- Job: the bottom rim of a window cleaning robot. It carries the wiping pad and four edge-sensing feet, and joins the chassis to the shell.
- Datum: glass at z = 0, robot's centre at x = y = 0; sizes in mm.
- Pad: top at z = 8, with a 166 square opening, corners R30. Eight hook tapes, 46 × 10 × 1, lie 94 from the centre, at ±30 along each side.
- Feet at (±100.8, ±100.8): shank 8.2, collar 10. The collar's underside is at z = 8 and must stop 2.4 lower.
- Each foot has a blade, 1.5 thick, that points toward the robot's centre. A cap, 1.6 thick with its top at z = 18, shuts the foot in from above. A screw and a peg hold the cap, 11 from the foot's axis toward the robot's centre and 6.5 to either side.
- Each foot's sensor board lies at z = 26, fixed 22 from the foot's axis toward the robot's centre and 11 to either side.
- Chassis: underside at z = 13, fixing points (±66, ±92), (±94, 0), (0, ±95), for 2.9 screws, but a 2.6 one at (0, 95). A soft seal, 4 thick when free, runs round the opening and wants about 30 % squeeze.
- Shell: rim at z = 18, inner faces 103 from the centre, fixing points (±95, ±60) at z = 39, for 2.9 screws.
- Load: up to 450 N along y between shell and chassis, in a caught fall.
- Room: at least 3 above the glass, within 240 × 240.
- Wet use; 30,000 a year.

The piece has many seats at different heights, all reachable from above or below. One ABS injection moulding makes them together, without slides. For that, the round housing of each foot has two drafts of 1°: outside the rim it narrows downward, and inside the rim upward. With the outer draft all round, it would widen upward inside the rim by 0.19 mm a side between z = 5.6 and 16.4, and lock in the mould. The cap's two bosses stick 1.3 mm out of the corner's sides below the floor, and narrow downward there for the same reason.

- **Floor:** 2.2 mm thick, from z = 8 to 10.2. That leaves 2.8 mm under the chassis, so the 4 mm seal is squeezed by 30 %.
- **Corners:** these reach down to z = 4. Their 1.6 mm floor, with its top at 5.6, stops the foot's collar after 2.4 mm. An 8.4 mm hole guides the shank.
- **Screw towers:** hollow towers rise to the chassis and shell fixing points. The screws go in from below, and the heads bear 2 mm under each tip, so ordinary short screws reach the shell at z = 39.
- **Fall load:** four ribs on each side stand 0.2 mm inside the shell's wall. They locate the shell, but they can't take the fall. Only the four on one side would bear, with 450 / 4 = 113 N each, about 1.5 mm above their support. On their section of 1.2 × 2.5 mm that would make 113 × 1.5 / 1.25 = 135 MPa, and ABS yields at about 40. The tall towers would then bend, with up to 60 MPa at their feet. So four teeth on top of the rim take the fall, at y = ±10 on the two sides that run along y: 8 mm long, 2 mm thick and 4 mm high. The shell's designer is asked for a notch for each, through the wall and open at the rim, 8.2 mm long and 4.2 mm high, whose ends lean by 0.6° like the tooth's. That leaves 0.1 mm of play at each end, less than the ribs have, so the teeth bear first. Each bears 113 N on 1.7 × 4 mm, or 17 MPa, and bends with 11 MPa.
- **Hook tapes:** recesses 0.8 mm deep leave the tapes only 0.2 mm proud.

The outer walls are 2 mm thick and drafted by 1°.

The part in build123d (millimetres):

```python
"""Frame."""

import math
from build123d import *

WALL = 2
THIN_WALL = 1.6
RIB = 1.2
DRAFT = 1
LEAST_DRAFT = 0.6
PLAY = 0.2
LEAD_IN = 0.3
SMALL = dict(d=2.2, length=6.5, head=4.2, high=1.8, pilot=1.8, clear=2.5, boss=4.8)
MEDIUM = dict(d=2.6, length=8, head=4.9, high=2.2, pilot=2.1, clear=3, boss=5.6)
LARGE = dict(d=2.9, length=9.5, head=5.5, high=2.4, pilot=2.35, clear=3.3, boss=6.4)
HALF = 105
HEIGHT = 80
SEAM_Z = 18
SHELL_SCREW_Z = 39
FRAME_HALF, FRAME_Z = 105.3, 8
CORNER_AT, CORNER_D, CORNER_Z, CORNER_BLOCK = 100.8, 14.4, 4, 87
FLOOR_Z = FRAME_Z + 2.2
CORNER_CUT = 182  # x + y along the inner face of a corner block
OPENING, OPENING_R = 166, 30
HOOK_LENGTH = 46
HOOK_W = 10
HOOK_RECESS = 0.8
HOOK_AT = (94, 30)
GUIDE_AT = (20, 82)  # ribs that locate the shell
RIM_TOOTH_Y, RIM_TOOTH_LENGTH, RIM_TOOTH_HIGH = 10, 8, 4  # teeth that stand in notches in the shell's rim
PROBE_FOOT = 8.2
PROBE_COLLAR = 10
CUP_FLOOR_Z = CORNER_Z + THIN_WALL
CAP_Z = SEAM_Z - THIN_WALL
BLADE_T = 1.5
BLADE_STEP = 9
CAP_END, CAP_FIX = 14.5, (11, 6.5)
CORNER_BOARD_Z = 26
CORNER_BOARD_FIX = (22, 11)
CHASSIS_Z = 13
END_RIB_Y = 95


def four(x, y):
    return [(x, y), (-x, y), (-x, -y), (x, -y)]


def lean(height, degrees=DRAFT):
    return abs(height) * math.tan(math.radians(degrees))


SHELL_SCREWS = four(95, 60)
CHASSIS_SCREWS = four(66, 92) + [(side * 94, 0) for side in (1, -1)] + [(0, -END_RIB_Y)]
FRONT_SCREWS = [(0, END_RIB_Y)]
CORNERS = [Rot(0, 0, 90 * k) * Pos(CORNER_AT, CORNER_AT) * Rot(0, 0, 225) for k in range(4)]
ON_BASE = (Align.CENTER, Align.CENTER, Align.MIN)


def pull(sketch, start, end, draft=DRAFT, mode=Mode.ADD, on=Location()):
    """Extrudes a sketch from one height to another; it narrows on its way by the draft."""
    for face in sketch.faces():
        face = face if face.normal_at().Z * (end - start) > 0 else -face
        extrude(on * Pos(0, 0, start) * face, amount=abs(end - start), taper=draft, mode=mode)


def posts(places, d, root, tip, draft=DRAFT, mode=Mode.ADD, on=Location()):
    """Round posts or pockets, d across at the tip and wider toward the root."""
    wide = d / 2 + lean(tip - root, draft)
    with Locations(*[on * Pos(x, y, min(root, tip)) for x, y in places]):
        if draft:
            Cone(*((wide, d / 2) if tip > root else (d / 2, wide)), abs(tip - root), align=ON_BASE, mode=mode)
        else:
            Cylinder(d / 2, abs(tip - root), align=ON_BASE, mode=mode)


def holes(places, d, mouth, end, lead_in=0, on=Location()):
    """Straight holes, with a chamfer at the mouth if asked."""
    posts(places, d, mouth, end, 0, Mode.SUBTRACT, on)
    if lead_in:
        posts(places, d, mouth, mouth + math.copysign(lead_in, end - mouth), 45, Mode.SUBTRACT, on)


def pilots(places, screw, mouth, floor, on=Location()):
    """Drafted holes in which a screw forms its thread."""
    posts(places, screw["pilot"] - 2 * lean(floor - mouth, LEAST_DRAFT), mouth, floor, LEAST_DRAFT, Mode.SUBTRACT, on)
    posts(places, screw["pilot"] - 0.1, mouth, mouth + math.copysign(LEAD_IN, floor - mouth), 45, Mode.SUBTRACT, on)


def screw_bosses(places, screw, root, tip, floor, draft=DRAFT, on=Location()):
    posts(places, screw["boss"], root, tip, draft, on=on)
    pilots(places, screw, tip, floor, on)


def core_tall_bosses(places, d, underside, pilot_floor, on=Location()):
    """Hollows from below, which keep the wall even and the pilots' core pins short."""
    posts(places, d, underside, pilot_floor - WALL, LEAST_DRAFT, Mode.SUBTRACT, on)


def screw_towers(places, screw, mouth, tip):
    """Hollow towers: the screw goes in at the mouth, and its head bears one wall short of the tip."""
    pocket = screw["head"] + 0.7
    posts(places, pocket + 2 * RIB, mouth + 1, tip, LEAST_DRAFT)
    posts(places, pocket, mouth, tip - WALL, LEAST_DRAFT, Mode.SUBTRACT)
    holes(places, screw["clear"], tip, tip - WALL)


def polygon(points, radius=0):
    with BuildSketch(mode=Mode.PRIVATE) as sketch:
        with BuildLine():
            Polyline(*points, close=True)
        make_face()
        if radius:
            fillet(sketch.vertices(), radius)
    return sketch.sketch


def rectangle(x0, x1, y0, y1, radius=0):
    return polygon([(x0, y0), (x1, y0), (x1, y1), (x0, y1)], radius)


def square(half, radius):
    return rectangle(-half, half, -half, half, radius)


def slot(a, b, width):
    with BuildSketch(mode=Mode.PRIVATE) as sketch:
        with Locations(Pos((a[0] + b[0]) / 2, (a[1] + b[1]) / 2) * Rot(0, 0, math.degrees(math.atan2(b[1] - a[1], b[0] - a[0])))):
            SlotCenterToCenter(math.dist(a, b), width)
    return sketch.sketch


def rib(a, b, root, tip, thickness=RIB, on=Location()):
    pull(slot(a, b, thickness + 2 * lean(tip - root, LEAST_DRAFT)), root, tip, LEAST_DRAFT, on=on)


def corner_block(inward):
    """Plan of the deeper part of the frame at a corner."""
    near, far, cut = CORNER_BLOCK + inward, FRAME_HALF - inward - lean(SEAM_Z - FRAME_Z) - 0.15, CORNER_CUT + inward * math.sqrt(2)
    return polygon([(far, near), (far, CORNER_AT), (CORNER_AT, far), (near, far), (near, cut - near), (cut - near, near)], 1)


def hook_outline(more=0):
    return rectangle(-HOOK_W / 2 - more, HOOK_W / 2 + more, -HOOK_LENGTH / 2 - more, HOOK_LENGTH / 2 + more, 2)


def pair(at):
    return [at, (at[0], -at[1])]


def corner_cap_outline(more=0):
    reach = (FRAME_HALF - WALL - CORNER_AT - 2 * PLAY + more) * math.sqrt(2)
    wide, end = CAP_FIX[1] + 3.5 + more, CAP_END + more
    with BuildSketch(mode=Mode.PRIVATE) as sketch:
        Circle(PROBE_COLLAR / 2 + 0.6 + more)
        add(polygon([(0, -reach), (wide - reach, -wide), (end, -wide), (end, wide), (wide - reach, wide), (0, reach)]))
    return sketch.sketch


inside, corner = FRAME_HALF - WALL, CORNERS[0]
with BuildPart() as housing:
    posts([(0, 0)], CORNER_D - 2 * lean(SEAM_Z - CORNER_Z), SEAM_Z, CORNER_Z)
    fillet(housing.edges().group_by(Axis.Z)[0], 1.5)
with BuildPart() as quarter:
    pull(square(FRAME_HALF, 7), SEAM_Z, FRAME_Z)
    fillet(quarter.edges().group_by(Axis.Z)[0], 1)
    add(corner * housing.part)
    pull(square(inside, 5), SEAM_Z, FLOOR_Z, mode=Mode.SUBTRACT)
    pull(square(OPENING / 2, OPENING_R), FRAME_Z, FLOOR_Z, 0, Mode.SUBTRACT)
    pull(rectangle(0, 2 * HALF, 0, 2 * HALF), 0, HEIGHT, 0, Mode.INTERSECT)
    pull(corner_block(0), FLOOR_Z - 0.5, CORNER_Z)
    # Below the floor the cap's bosses narrow downward; inside the rim the foot's housing narrows upward
    posts(pair(CAP_FIX), SMALL["boss"] + 0.5, FLOOR_Z - 0.5, CORNER_Z + 1, on=corner)
    pull(corner_block(WALL), FLOOR_Z, CUP_FLOOR_Z, mode=Mode.SUBTRACT)
    posts([(0, 0)], CORNER_D - 1, CUP_FLOOR_Z, SEAM_Z, on=corner)
    # The foot's guide, the seat of its cap and the posts of the sensor board
    pull(corner_cap_outline(PLAY), CAP_Z, SEAM_Z, 0, Mode.SUBTRACT, corner)
    posts([(0, 0)], PROBE_COLLAR + PLAY, CAP_Z, CUP_FLOOR_Z, LEAST_DRAFT, Mode.SUBTRACT, corner)
    holes([(0, 0)], PROBE_FOOT + PLAY, CUP_FLOOR_Z, CORNER_Z, LEAD_IN, corner)
    pull(rectangle(0, BLADE_STEP, -BLADE_T / 2 - 0.4, BLADE_T / 2 + 0.4), CAP_Z, CUP_FLOOR_Z, LEAST_DRAFT, Mode.SUBTRACT, corner)
    screw_bosses(pair(CAP_FIX), SMALL, CUP_FLOOR_Z - 0.5, CAP_Z, CUP_FLOOR_Z + 0.5, on=corner)
    screw_bosses(pair(CORNER_BOARD_FIX), SMALL, FLOOR_Z - 0.5, CORNER_BOARD_Z, CORNER_BOARD_Z - SMALL["length"], on=corner)
    core_tall_bosses(pair(CORNER_BOARD_FIX), SMALL["clear"], FRAME_Z, CORNER_BOARD_Z - SMALL["length"], corner)
    # Seats of the hook strips, and ribs that locate the shell
    for turn, side in ((0, 1), (90, -1)):
        pull(hook_outline(PLAY), FRAME_Z, FRAME_Z + HOOK_RECESS, 0, Mode.SUBTRACT, Rot(0, 0, turn) * Pos(HOOK_AT[0], side * HOOK_AT[1]))
        for y in GUIDE_AT:
            rib((inside - 2.4, side * y), (HALF - WALL - PLAY - RIB / 2, side * y), FLOOR_Z - 0.5, SEAM_Z + WALL, on=Rot(0, 0, turn))
            rib((inside - 2, side * y), (inside, side * y), FLOOR_Z - 0.5, SEAM_Z - 0.5, RIB + 0.3, Rot(0, 0, turn))
with BuildPart() as frame:
    with PolarLocations(0, 4):
        add(quarter.part)
    # Teeth that take the load of a caught fall from the shell
    for x, y in four(FRAME_HALF - WALL / 2, RIM_TOOTH_Y):
        pull(rectangle(x - WALL / 2, x + WALL / 2, y - RIM_TOOTH_LENGTH / 2, y + RIM_TOOTH_LENGTH / 2), SEAM_Z, SEAM_Z + RIM_TOOTH_HIGH, LEAST_DRAFT)
    # Towers for the screws
    screw_towers(SHELL_SCREWS, LARGE, FRAME_Z, SHELL_SCREW_Z)
    screw_towers(CHASSIS_SCREWS, LARGE, FRAME_Z, CHASSIS_Z)
    screw_towers(FRONT_SCREWS, MEDIUM, FRAME_Z, CHASSIS_Z)

result = frame.part
```
